The planets of a wheel's gear stage turn on a carrier that stands still on the axle. Heights start at the carrier's outer end. It rests there on a shim of 16 mm outside diameter and is stopped by a snap ring at 8.5 mm. The axle is 10 mm, with a round-ended 3 x 8 mm key, 1.2 mm proud. Three pins of 5.006 mm, pressed in, stand 19.2 mm from the centre. The planets' bearings start at 11 mm, and their inner rings are 8.5 mm across. The planets' own faces start at 10 mm, with a 14 mm opening round each bearing. A turning boss, 26 mm across inside and 33 mm outside, surrounds the carrier up to 1.5 mm. At peak each pin takes 68 N sideways, so the key takes 3.9 N m; a side knock presses 210 N along the axle. Greased and sealed. 30,000 a year.

The key decides the material. At 3.9 N m its straight 5 mm of flank presses the keyway with about 100 MPa, too much for a plastic, but light work for sintered steel. Pressing also forms bore, keyway, hub and bosses without cutting; only the pin holes are reamed, together in one jig, so the planets share the load.

A hub of 17 mm, 8.5 mm long, fills the space between shim and snap ring and carries the 210 N straight through. The plate is 4 mm thick and lies at the planets' end, clear of the turning boss. It is a triangle whose corners are 5 mm arcs about the pins, which leaves 2.5 mm of metal round each hole.

Bosses of 8.5 mm rise 2.5 mm through the planets' openings and touch only the bearings' inner rings. They also lengthen each pin's hole to 6.5 mm. The holes are 4.98 mm, with a small lead-in.

CAD program (FreeCAD, mm):

```python
"""Carrier. z runs along the axle toward the planets; the outer end, where the brief's heights start, lies at z = -29.5."""

import math
import FreeCAD as App
import Part
from FreeCAD import Vector

MODULE = 0.8
AXLE_D = 10
SUN_TEETH, PLANET_TEETH = 19, 29
ORBIT_R = MODULE * (SUN_TEETH + PLANET_TEETH) / 2
WHEEL_BEARING = (10, 15.1, 26, 8)
PLANET_BEARING = (5, 8.5, 16, 5)
WHEEL_SHIM = (10, 16, 0.5)  # picked by gauge in steps of 0.1, to leave the wheel 0 to 0.1 of end play between solid faces
LEFT_BEARING = -38
SHIM_Z = LEFT_BEARING + WHEEL_BEARING[3]
CARRIER_Z, CARRIER_L, CARRIER_T, CARRIER_HUB, CARRIER_LOBE = SHIM_Z + WHEEL_SHIM[2], 8.5, 4, 17, 10
CARRIER_END = CARRIER_Z + CARRIER_L
KEY_W = 3
KEY_HIGH = 1.4
PLANET_Z = -19.5
PLANET_LIP = 1


def polar(radius, degrees):
    return radius * math.cos(math.radians(degrees)), radius * math.sin(math.radians(degrees))


def circle_of(radius, count):
    return [polar(radius, 360 * k / count) for k in range(count)]


def discs(diameter, z, height, spots=((0, 0),)):
    return [Part.makeCylinder(diameter / 2, height, Vector(x, y, z)) for x, y in spots]


PIN_HOLE = 4.98
PLANET_SPOTS = circle_of(ORBIT_R, 3)
CARRIER_BORE = AXLE_D + 0.1


def carrier_bore(z):
    width = KEY_W + 0.08
    keyway = Part.makeBox(width, AXLE_D / 2 + KEY_HIGH, CARRIER_L, Vector(-width / 2, 0, z))
    return discs(CARRIER_BORE, z, CARRIER_L) + [keyway]


def carrier_outline(z):
    """A triangle with its corners rounded about the planet pins."""
    corners = []
    for a, (x, y) in zip((0, 120, 240), PLANET_SPOTS):
        corners.append([Vector(x, y, z) + Vector(*polar(CARRIER_LOBE / 2, a + turn), 0) for turn in (-60, 0, 60)])
    edges = []
    for k, corner in enumerate(corners):
        edges.append(Part.Arc(*corner).toShape())
        edges.append(Part.LineSegment(corner[2], corners[(k + 1) % 3][0]).toShape())
    return Part.Face(Part.Wire(edges))


boss_top = PLANET_Z + PLANET_LIP
carrier = carrier_outline(CARRIER_END - CARRIER_T).extrude(Vector(0, 0, CARRIER_T))
carrier = carrier.multiFuse(
    discs(CARRIER_HUB, CARRIER_Z, CARRIER_L)
    + discs(PLANET_BEARING[1], CARRIER_END, boss_top - CARRIER_END, PLANET_SPOTS)
).removeSplitter()
for tool in carrier_bore(CARRIER_Z) + discs(PIN_HOLE, boss_top - CARRIER_L, CARRIER_L, PLANET_SPOTS):
    carrier = carrier.cut(tool)
for x, y in PLANET_SPOTS:
    mouth_r = (PIN_HOLE + 0.6) / 2
    carrier = carrier.cut(Part.makeCone(mouth_r - 0.5, mouth_r, 0.5, Vector(x, y, boss_top - 0.5)))

result = carrier.removeSplitter()
Part.show(result)
```
